- Gives the volume dial of a pipette its clicks, and takes the thrust of the click wheel. Heights in mm from the frame's deck.
- Spindle: 7 across, through the middle.
- Wheel: 60 teeth, tips 15.6 across, roots 14, between 4.5 and 7. Its foot turns on this part, no more than 0.2 above the deck, and presses down with up to 11 N.
- A lock enters the wheel from the front, in a gap. The click must also rest in a gap then.
- Two frame posts, 17.1 apart, stand left and right on the deck and can keep the part from turning. The back is open to radius 11.4. In front, besides the lock, two ejector rods 2 thick pass upright, 5.9 to either side of the spindle's axis and 8.4 before it.
- Dial torque, friction included, stays below 60 N·mm.
- Greased; steam at 121 °C.
- Needed: 20,000 a year.

With 0.2 mm under the wheel, thrust plate and spring can be one strip. I stamp it from 0.15 mm stainless 301 and form it on a multi-slide.

The plate, 17 × 11 mm, lies between the posts with 0.05 mm a side, which stops it turning. It has a 7.2 mm hole for the spindle.

From its rear edge a leaf 3.5 mm wide rises 6.8 mm behind the wheel. A 2.2 mm strip at its top turns inward to a round nose level with the teeth. The nose has an outer radius of 0.75 mm against teeth 0.8 mm apart, so it dips only about 0.1 mm between two tips, the same both ways.

The leaf is bent 7.3° past square, so that its free nose stands 0.7 mm nearer the spindle than it does on the teeth. The wheel pushes the leaf back about upright. With a leaf that is upright when free, the clicks would be lost. The nose would barely touch the teeth at rest, and the leaf gives about 1.5 N/mm: 0.12 mm of lift would make 0.2 N, or under 1 N·mm at the dial, where the wheel's foot alone rubs with about 4 N·mm. The hole's 0.1 mm of play could take most of that lift as well. Bent in, the nose presses with about 1 N and clicks with about 5 N·mm. The bend sees some 600 MPa, which half-hard 301 bears.

The leaf stands 18° round from the plate's square. That is three whole clicks, so nose and lock both find gaps.

Bends have an inside radius of 0.6 mm, four thicknesses. The blank is cut aslant, so no bend lies along the grain.

The part in CadQuery (millimetres):

```python
"""Click spring. It lies on the deck at z = 0. Drawn with the leaf's root along x; fitted 18° clockwise from this, seen
from above, which brings the plate square to the posts."""

from math import cos, radians, sin, sqrt
import cadquery as cq

CLICKS = 60
CLICK = 360 / CLICKS
LOCK_BAY = (8.55, 81, 93.3, 0)  # half width, floor, ceiling, parting
SPINDLE_D = 7
LEAF_T, LEAF_BEND, LEAF_X, LEAF_W, LEAF_Y, LEAF_RISE, LEAF_PLATE = 0.15, 0.6, 2, 3.5, 8.8, 6.8, 11
LEAF_APEX, LEAF_FACE, LEAF_TAIL, LEAF_TURN = 7.37, 2.2, 1, 3 * CLICK
LEAF_LEAN = 7.3  # inward when free, which puts the nose 0.7 nearer the spindle than on the teeth


def outline(*points):
    """A closed sketch through (u, v) or (u, v, corner radius)."""
    sketch = cq.Sketch().face(cq.Wire.makePolygon([cq.Vector(*p[:2]) for p in points], close=True))
    for u, v, radius in (p for p in points if len(p) == 3):
        sketch = sketch.vertices(cq.selectors.NearestToPointSelector((u, v, 0))).fillet(radius).reset()
    return sketch


def leaf_plate():
    """The click spring's plate, which lies square between the frame's posts, and the root of its leaf."""
    x, y, c, s = LOCK_BAY[0] - 0.05, LEAF_PLATE / 2, cos(radians(LEAF_TURN)), sin(radians(LEAF_TURN))
    corners = [(u * c - v * s, u * s + v * c, 0.5) for u, v in ((-x, y), (-x, -y), (x, -y), (x, y))]
    inner, outer = ((u, (y + u * s) / c, 0.2) for u in (LEAF_X, LEAF_X + LEAF_W))
    return [inner, *corners, outer]


# A thrust plate under the lock wheel, with a leaf whose round nose lies along the teeth. Drawn free: the wheel pushes
# the leaf about upright
t, r, back, side = LEAF_T, LEAF_BEND, LEAF_Y + LEAF_T, LEAF_X + LEAF_W
rise, c, s = LEAF_RISE - t, cos(radians(LEAF_LEAN)), sin(radians(LEAF_LEAN))
apex, skew = LEAF_APEX, t / sqrt(2)
nose = [(LEAF_X, LEAF_Y), (LEAF_X, back), (back - apex - 2 * skew, back, r + t), (0, apex + 2 * skew, r),
        (skew - LEAF_TAIL, apex + LEAF_TAIL + skew), (-LEAF_TAIL, apex + LEAF_TAIL), (0, apex, r + t), (LEAF_Y - apex, LEAF_Y, r)]
profile = outline((-10, 0), (LEAF_Y + t * (1 + s) / c, 0, r + t), (LEAF_Y + t * c - rise * s, t + t * s + rise * c),
                  (LEAF_Y - rise * s, t + rise * c), (LEAF_Y, t, r), (-10, t))
plan = outline(*leaf_plate(), (side, 10), (LEAF_X, 10))

leaf = (
    cq.Workplane("YZ")
    .placeSketch(profile)
    .extrude(11, both=True)
    .intersect(cq.Workplane("XY").placeSketch(plan).extrude(LEAF_RISE))
    .union(
        cq.Workplane("XY")
        .workplane(offset=LEAF_RISE - LEAF_FACE / 2)
        .placeSketch(outline(*nose))
        .extrude(LEAF_FACE / 2, both=True)
        .rotate((0, LEAF_Y, t), (1, LEAF_Y, t), LEAF_LEAN)  # leans with the leaf
    )
    .cut(cq.Workplane("XY").circle(SPINDLE_D / 2 + 0.1).extrude(LEAF_RISE, both=True))
)

result = leaf
```
